We need a face gear that turns a toy's leg crankshaft from an upright pinion, at 60 rpm. Distances x run along the crankshaft from the pinion's axis; radii are from the crankshaft's axis.

The pinion has 9 teeth, module 0.5, 20°, profile shift +0.3, tip diameter 5.7, and covers radii 3.5 to 7.5. The ratio must be 24 to 9. The crankshaft is 3 mm steel, knurled, with a 4.5 collar whose face is at x 0.1; the gear goes on from the other side. But for the gear, the shaft could slide about 0.25 endwise either way before its cranks meet the bearings. An acetal pad backs the gear at x 4.73, from radius 3.0 outward. The part above it leaves a radius of 7.8. With both legs held the crankshaft takes 45 mN·m. Light grease. Yearly need: 150,000.

At 45 mN·m and 6 mm pitch radius the teeth carry 7.5 N, and at the 20° that holds there they push the gear away from the pinion with about 2.7 N. Toward the rim a face gear's pressure angle grows: at radius 7.3 it is arccos(6 × cos 20° / 7.3) = 39°, and the 6.2 N that the teeth carry there push with about 5 N. The pad is there to take that push, so the gear's back is a plain flat face at x 4.7, right behind the mesh.

I mould it in acetal, with the teeth in one half of the mould and the back in the other. The disc is 15 across and 1.6 thick. Its 24 teeth stand between radii 5.7 and 7.3, and their flanks grow flatter toward the rim, as a face gear's must, but not by enough: they lean 9° at the inner end, which is right, and at the rim atan((0.68 − 0.11) / 1.1) = 27° instead of 39°. The teeth are thin enough not to jam, but near the rim they bear on their top edges, and the gear turns less evenly than it should. The half width of their roots at radius 7.3 must grow from 0.68 to 1.0, which makes the 39°. Hubs of 5.4 diameter on both sides make the bore 7.2 long, which holds the gear square on the shaft. The front hub seats on the collar, which places the gear on the shaft; the rear one stays inside the pad's radius of 3. The pad sets the mesh, for the shaft can slide, and the push brings the gear's back against the pad: the 2.4 from pitch plane to back is the size to hold. The bore is 2.94 for the knurl, with a lead-in at both ends.

The model, in build123d:

```python
"""Crown gear. It is pressed on the crankshaft up to the collar; its back runs on the acetal pad, right behind the mesh.

Its axis is z, which points against the brief's x: the pitch plane, z = 0, lies at x 2.3, and the teeth face the pinion.
"""

import math
from build123d import *

DRAFT = math.tan(math.radians(0.7))  # ribs, bosses and pockets
TIGHT = 0.06
MODULE = 0.5
CROWN_TEETH = 24
CRANKSHAFT_D = 3
CROWN_Z = (2.2, -0.8, -2.4, -5)  # from its pitch plane: the front of its hub, the roots of its teeth, its back, and the end of its hub
HANGING = (Align.CENTER, Align.CENTER, Align.MAX)


def rod(d, start, end, end_d=None):
    way = Vector(end) - Vector(start)
    plane = Plane(origin=start, z_dir=way)
    return Solid.make_cone(d / 2, end_d / 2, way.length, plane) if end_d else Solid.make_cylinder(d / 2, way.length, plane)


def post(d, tip, root):
    """A boss or cored hole: d across at its tip, with draft toward its root."""
    return rod(d, tip, root, d + 2 * DRAFT * (Vector(root) - Vector(tip)).length)


def outline(*runs):
    """A face inside runs of points: each run a spline, with straight lines between the runs."""
    edges = []
    for run, after in zip(runs, runs[1:] + runs[:1]):
        if len(run) > 1:
            edges.append(Edge.make_spline([Vector(p) for p in run]) if len(run) > 2 else Edge.make_line(*run))
        if run[-1] != after[0]:
            edges.append(Edge.make_line(run[-1], after[0]))
    return Face(Wire(edges))


def polygon(points):
    return outline(*[[p] for p in points])


def turned(profile):
    """A body of revolution about z through (r, z)."""
    return Solid.revolve(Plane.XZ * polygon(profile), 360, Axis.Z)


def bore(length, d):
    """A hub's bore, with a lead-in at both ends."""
    r = d / 2
    return turned([(0, 0), (r + 0.15, 0), (r, 0.3), (r, length - 0.3), (r + 0.15, length), (0, length)])


def crown_tooth():
    """A face gear's tooth on +x: its flanks grow flatter toward the rim. The pitch plane is z = 0."""
    pitch, wires = MODULE * CROWN_TEETH / 2, []
    for r, root, tip, top in ((pitch - 0.3, 0.37, 0.18, 0.44), (pitch + 1.3, 0.68, 0.11, 0.3)):  # radius, half widths, height
        wires.append(Wire.make_polygon([(r, -root, CROWN_Z[1]), (r, root, CROWN_Z[1]), (r, tip, top), (r, -tip, top)]))
    return Solid.make_loft(wires, ruled=True)


front, roots, back, end = CROWN_Z
with BuildPart() as crown:
    with Locations((0, 0, roots)):
        Cylinder(MODULE * CROWN_TEETH / 2 + 1.5, roots - back, align=HANGING)
    add([post(CRANKSHAFT_D + 2.4, (0, 0, tip), (0, 0, root)) for tip, root in ((front, roots), (end, back))])
    with PolarLocations(0, CROWN_TEETH, start_angle=180 / CROWN_TEETH):
        add(crown_tooth())
    add(Pos(0, 0, end) * bore(front - end, CRANKSHAFT_D - TIGHT), mode=Mode.SUBTRACT)

result = crown.part
```
